This gear sits on a servo motor and turns a robot's base axis. Distances are from the motor's flange, along its shaft.

The shaft is 35 in diameter and 79 long, with an M8 thread in its end, 22 deep. Its key is 10 wide, stands 3 proud and ends at 58. The mating wheel is hardened: module 2.5, 112 straight teeth, 20° pressure angle, face from 104 to 128, its axis 190 mm from the shaft's.

Motor and gear go in together through a round hole of 108. The housing's floor is at 134. Peak torque is about 75 N m, reversing, at up to 3,920 rpm, three shifts a day. The gear runs in grease, and a dealer's fitter must be able to change it. We build 120 a year.

The centre distance leaves 40 teeth: (112 + 40) × 2.5 / 2 = 190. Their tips measure 105, so the gear passes the 108 hole with 1.5 mm a side.

The wheel starts 25 mm beyond the end of the shaft. The gear therefore has a long hub, 56 in diameter, bored 35.04 for the shaft and closed beyond it but for a screw's hole. Its teeth are 28 wide and overlap the wheel by 2 mm at each side, which allows for assembly error.

At 75 N m the teeth carry 75 / 0.05 = 1,500 N. They reverse constantly, so the gear is 16MnCr5: turned, hobbed, slotted for the key, case-hardened, then ground in bore and teeth.

The keyway stops at 60 in a closed bore, where a plain bore would leave the slotting tool no room to run out. The bore therefore has a turned groove, 44 in diameter, from 60 to 66. The keyway's corners reach 42.8, so the tool runs free there, and 6 mm of hub remain around the groove.

One M8 × 55 screw down the middle draws it onto the shaft. Its head is sunk in a 12 mm deep recess, because only 4 mm remain to the floor.

CAD program (build123d, mm):

```python
"""J1 pinion."""

import math
from typing import NamedTuple
from build123d import *

PITCH = {4: 0.7, 5: 0.8, 6: 1, 8: 1.25, 10: 1.5, 12: 1.75, 16: 2, 18: 1, 20: 2.5, 24: 3, 32: 1.5, 50: 1.5}  # M18, M32 and M50 are the fine threads of sensors, sockets and conduits
CLEARANCE = {4: 4.5, 5: 5.5, 6: 6.6, 8: 9, 10: 11, 12: 13.5, 16: 17.5, 20: 22, 24: 26}
COUNTERBORE = {5: 10, 6: 11, 8: 15, 10: 18, 12: 20, 16: 26, 20: 40}
KEYS = {12: (4, 1.5), 15: (5, 2), 24: (8, 3), 29: (8, 2.5), 30: (8, 2.5), 35: (10, 3), 49: (8, 2.5), 55: (16, 4)}  # DIN 6885, by shaft: width, height above it; the thin tubes all take the low key of the 30
KEY_PLAY = 0.3
SLIP = 0.04
LEAD = -0.6  # lead-in chamfer, as a corner of an outline
X = Vector(1, 0, 0)
Z = Vector(0, 0, 1)
CUT = Mode.SUBTRACT


def plan(z):
    """Sketch plane at height z; its coordinates are x, y."""
    return Plane.XY.offset(z)


def along(origin, z_dir, x_dir=None):
    return Plane(origin, x_dir=x_dir, z_dir=z_dir).location


def outline(corners, plane=Plane.XY):
    """A closed sketch through corners (u, v); a third number rounds that corner, or chamfers it if negative."""
    points, runs = [Vector(c[0], c[1]) for c in corners], []
    for k, corner in enumerate(corners):
        p, size = points[k], corner[2] if len(corner) > 2 else 0
        a, b = (points[k - 1] - p).normalized(), (points[(k + 1) % len(points)] - p).normalized()
        half = math.radians(a.get_angle(b)) / 2
        if size > 0:
            leg = size / math.tan(half)
            runs.append([p + a * leg, p + (a + b).normalized() * (size / math.sin(half) - size), p + b * leg])
        else:
            runs.append([p - a * size, p - b * size] if size else [p])
    edges = []
    for run, following in zip(runs, runs[1:] + runs[:1]):
        if len(run) > 1:
            edges.append(Edge.make_three_point_arc(*run) if len(run) == 3 else Edge.make_line(*run))
        if (following[0] - run[-1]).length > 1e-6:
            edges.append(Edge.make_line(run[-1], following[0]))
    face = Face(Wire(edges))
    return plane * (face if face.normal_at().Z > 0 else -face)


def oblong(u0, u1, v0, v1, corner=0):
    return [(u0, v0, corner), (u1, v0, corner), (u1, v1, corner), (u0, v1, corner)]


def polar(radius, angle, centre=(0, 0)):
    return (centre[0] + radius * math.cos(math.radians(angle)), centre[1] + radius * math.sin(math.radians(angle)))


def ring(circle, count, start=0, centre=(0, 0)):
    return [polar(circle / 2, start + 360 * k / count, centre) for k in range(count)]


def both(size, middle=0):
    return (middle - size, middle + size)


def spin(profile, axis=Z, centre=(0, 0, 0), mode=Mode.ADD):
    """Revolves corners (radius, height along the axis) about an axis through centre."""
    radial = Z if axis == X else X
    return revolve(outline(profile, Plane(centre, x_dir=radial, z_dir=radial.cross(axis))), Axis(centre, axis), mode=mode)


def disc(diameter, start, end, axis=Z, centre=(0, 0, 0), mode=Mode.ADD):
    return spin(oblong(0, diameter / 2, start, end), axis, centre, mode)


def block(xs, ys, zs, corner=0, mode=Mode.ADD):
    return extrude(outline(oblong(*xs, *ys, corner), plan(zs[0])), zs[1] - zs[0], mode=mode)


def keyway(shaft, start, end):
    width, proud = KEYS[shaft]
    block((0, shaft / 2 + proud + KEY_PLAY), both(width / 2), (start, end), mode=CUT)


class Holes(NamedTuple):
    """Like holes: their mouths, the way into the metal, and a thread, a counterbore or a reamed size."""

    mouths: list
    way: Vector
    d: float
    depth: float
    blind: bool = False
    thread: bool = False
    reamed: bool = False
    bore: float = 0
    sunk: float = 0
    edge: float = 0

    def seats(self, frame=Pos(), lift=0):
        """Where the screws' heads bear."""
        return [frame * along(p + self.way * (self.sunk - lift), -self.way) for p in self.mouths]

    def drilled(self):
        """Diameter and depth of the drill's hole."""
        return (self.d - PITCH[self.d], self.depth + 2.5 * PITCH[self.d] * self.blind) if self.thread else (self.d, self.depth)

    def threads(self):
        return [{"male": False, "d": self.d, "pitch": PITCH[self.d], "from": list(p), "to": list(p + self.way * self.depth)} for p in self.mouths]


def plain(way, level, spots, d, depth, **more):
    """Holes that enter the plane at level; spots are its sketch coordinates."""
    mouths = [Vector(level, u, v) if way.X else Vector(u, level, v) if way.Y else Vector(u, v, level) for u, v in spots]
    return Holes(mouths, way, d, depth, **more)


def tapped(way, level, spots, size, depth, blind=True):
    return plain(way, level, spots, size, depth, thread=True, blind=blind)


def clear(way, level, spots, size, depth, sunk=0):
    return plain(way, level, spots, CLEARANCE[size], depth, bore=COUNTERBORE[size] if sunk else 0, sunk=sunk)


def drill(*patterns):
    """Cuts hole patterns from the piece that is being built."""
    tools = []
    for holes in patterns:
        r, (core, deep) = holes.d / 2, holes.drilled()
        mouth = [(holes.bore / 2, 0), (holes.bore / 2, -holes.sunk), (r, -holes.sunk)] if holes.sunk else [(r, 0)]
        if holes.edge:
            mouth[:1] = [(mouth[0][0] + holes.edge, 0), (mouth[0][0], -holes.edge)]
        run_out = [(core / 2, -holes.depth), (core / 2, -deep)] if deep > holes.depth else []
        tip = deep + 0.3 * core * holes.blind
        tool = Solid.revolve(outline([(0, 0), *mouth, (r, -holes.depth), *run_out, (0, -tip)], Plane.XZ), 360, Axis.Z)
        tools += [along(p, -holes.way) * tool for p in holes.mouths]
    if tools:
        add(tools, mode=CUT)


class Gear(NamedTuple):
    module: float
    teeth: float
    helix: float = 0

    @property
    def pitch_r(self):
        return self.module * self.teeth / 2 / math.cos(math.radians(self.helix))

    @property
    def tip_r(self):
        return self.pitch_r + self.module

    @property
    def backlash(self):
        return 0.04 * self.module

    def flank(self):
        """Radius and half angle of a 20 degree involute tooth, from root to tip."""
        pressure = math.atan(math.tan(math.radians(20)) / math.cos(math.radians(self.helix)))
        base, root = self.pitch_r * math.cos(pressure), self.pitch_r - 1.25 * self.module
        at_base = math.pi / 2 / self.teeth - self.backlash / 2 / self.pitch_r + math.tan(pressure) - pressure
        at_root = math.pi / 2 / self.teeth + (1.25 * self.module * math.tan(pressure) - self.backlash / 2) / self.pitch_r

        def half_angle(r):
            if r > base:
                return at_base - math.tan(a := math.acos(base / r)) + a
            return at_root + root / self.pitch_r * math.tan(a := math.acos(root / r)) - a  # the hob's corner

        return [(root, at_root), *((r, half_angle(r)) for r in (self.pitch_r + k * self.module for k in (-1, -0.5, 0, 1)))]


def toothed(flank, teeth, plane):
    """The sketch of a gear with a tooth on +x."""
    sides = [[Vector(*polar(r, 360 * k / teeth + hand * math.degrees(a))) for r, a in flank][::-hand] for k in range(teeth) for hand in (-1, 1)]
    edges = []
    for k, (run, following) in enumerate(zip(sides, sides[1:] + sides[:1])):
        edges += [Edge.make_line(*(run[-2:] if k % 2 else run[:2])), Edge.make_spline(run[:4] if k % 2 else run[-4:]), Edge.make_line(run[-1], following[0])]
    return plane * Face(Wire(edges))


class Motor(NamedTuple):
    square: float
    flange: float
    length: float
    spigot: float
    circle: float
    screw: int
    shaft: int
    reach: float
    rotor: float
    cap: float
    o_ring: int
    seal: tuple = ()  # the maker's oil seal in the pilot, where the shaft stands in oil

    @property
    def holes(self):
        return clear(Z, -self.flange, ring(self.circle, 4, 45), self.screw, self.flange)

    @property
    def key_end(self):
        return min(self.reach - 4, 58)

    @property
    def shaft_hole(self):
        return tapped(-Z, self.reach, [(0, 0)], 8, 22)

    @property
    def power_plug(self):
        return (self.square / 2 + 30, 0, 30 - self.length)

    @property
    def signal_plug(self):
        return (0.42 * self.square, 0, -self.length - 0.6 * self.cap)


MAIN_MOTOR = Motor(174, 18, 212, 114.3, 200, 12, 35, 79, 100, 54, 120)  # track and J1 to J3
J1_PINION = Gear(2.5, 40)
J1_MOTOR_Z = 450
J1_TEETH = (322, 346)


class Pinion(NamedTuple):
    """A gear on a motor's shaft; z is measured from the motor's flange."""

    gear: Gear
    motor: Motor
    hub: float
    teeth: tuple
    screw: int

    @property
    def head_seat(self):
        return self.motor.reach + self.screw - 16

    @property
    def profile(self):
        bore, end = self.motor.shaft / 2 + SLIP / 2, self.teeth[1]
        return [(self.hub / 2, end), (7.5, end), (7.5, self.head_seat), (4.5, self.head_seat), (4.5, self.motor.reach), (bore, self.motor.reach), (bore, 8, LEAD), (self.hub / 2, 8, LEAD), (self.hub / 2, self.teeth[0])]


J1_MOTOR_PINION = Pinion(J1_PINION, MAIN_MOTOR, 56, (J1_MOTOR_Z - J1_TEETH[1] - 2, J1_MOTOR_Z - J1_TEETH[0] + 2), 55)
KEY_GROOVE = (44, MAIN_MOTOR.key_end + 2, MAIN_MOTOR.key_end + 8)  # diameter, from, to: here the keyway's slotting tool runs out


def make_gear(gear, teeth, hub, keyed=None, *holes):
    with BuildPart() as wheel:
        extrude(toothed(gear.flank(), gear.teeth, plan(teeth[0])), teeth[1] - teeth[0], dir=Z)
        disc(2 * min(hub[0][0], hub[-1][0]) - 1, *teeth, mode=CUT)
        spin(hub)
        if keyed:
            keyway(*keyed)
        drill(*holes)
    return wheel.part


p = J1_MOTOR_PINION

with BuildPart() as pinion:
    add(make_gear(p.gear, p.teeth, p.profile, (p.motor.shaft, 8, p.motor.key_end + 2)))
    disc(*KEY_GROOVE, mode=CUT)

result = pinion.part
```
